A mower's deck is raised by two cross tubes that rock on fixed steel axles. We need the bearing for each tube end.

The axle is 16 mm bright bar. The tube is 30 mm outside, and its end is reamed to 24.5 mm for a depth of 28 mm. A steel plate of the frame faces the tube's end, 3.8 mm away, and the tube must not rub on it.

The tube rocks through 69 degrees at 6.5 degrees a second, a few dozen times a day. The worst load is 1,600 N across the axle, from the lifting actuator beside it and the deck's weight. Dust and water get in, and nobody will grease it. Two tubes a machine, so 1,200 pieces a year.

Slow rocking under dirt and without grease suits a plain bronze bearing better than balls. The body is 24.55 mm across, 0.05 more than its seat, so it presses in and stays. It is 25 mm long and leaves 3 mm of the seat free, so the flange always meets the tube's end first.

The bore is 16.2 mm. Pressing closes it slightly and still leaves running play on the 16 mm axle. Over the bore's length, 1,600 N gives about 3.6 MPa, which is low for phosphor bronze.

A 3 mm flange, as wide as the tube, takes the side thrust against the frame plate. It leaves 0.8 mm of the 3.8 mm gap as end play. The bush is turned from bar, parted off and faced, with 0.3 mm chamfers to start the press fit.

The model, in CadQuery:

```python
"""Lift bush."""

import cadquery as cq

LIFT_AXLE_D = 16
LIFT_TUBE_D = 30
LIFT_TUBE_SEAT = 24.5
LIFT_BUSH_L = 25
LIFT_BUSH_FLANGE = 3

bore = LIFT_AXLE_D + 0.2
outer = LIFT_TUBE_SEAT + 0.05
length = LIFT_BUSH_L
flange = LIFT_TUBE_D
flange_t = LIFT_BUSH_FLANGE
edge = 0.3

bush = (
    cq.Workplane("XY")
    .circle(flange / 2)
    .extrude(flange_t)
    .edges("%CIRCLE")
    .chamfer(edge)
    .faces("<Z")
    .workplane()
    .circle(outer / 2)
    .extrude(length)
    .faces("<Z")
    .edges()
    .chamfer(edge)
    .faces("<Z")
    .workplane()
    .hole(bore)
    .edges("%CIRCLE")
    .edges(cq.selectors.RadiusNthSelector(0))
    .chamfer(edge)
)

result = bush
```
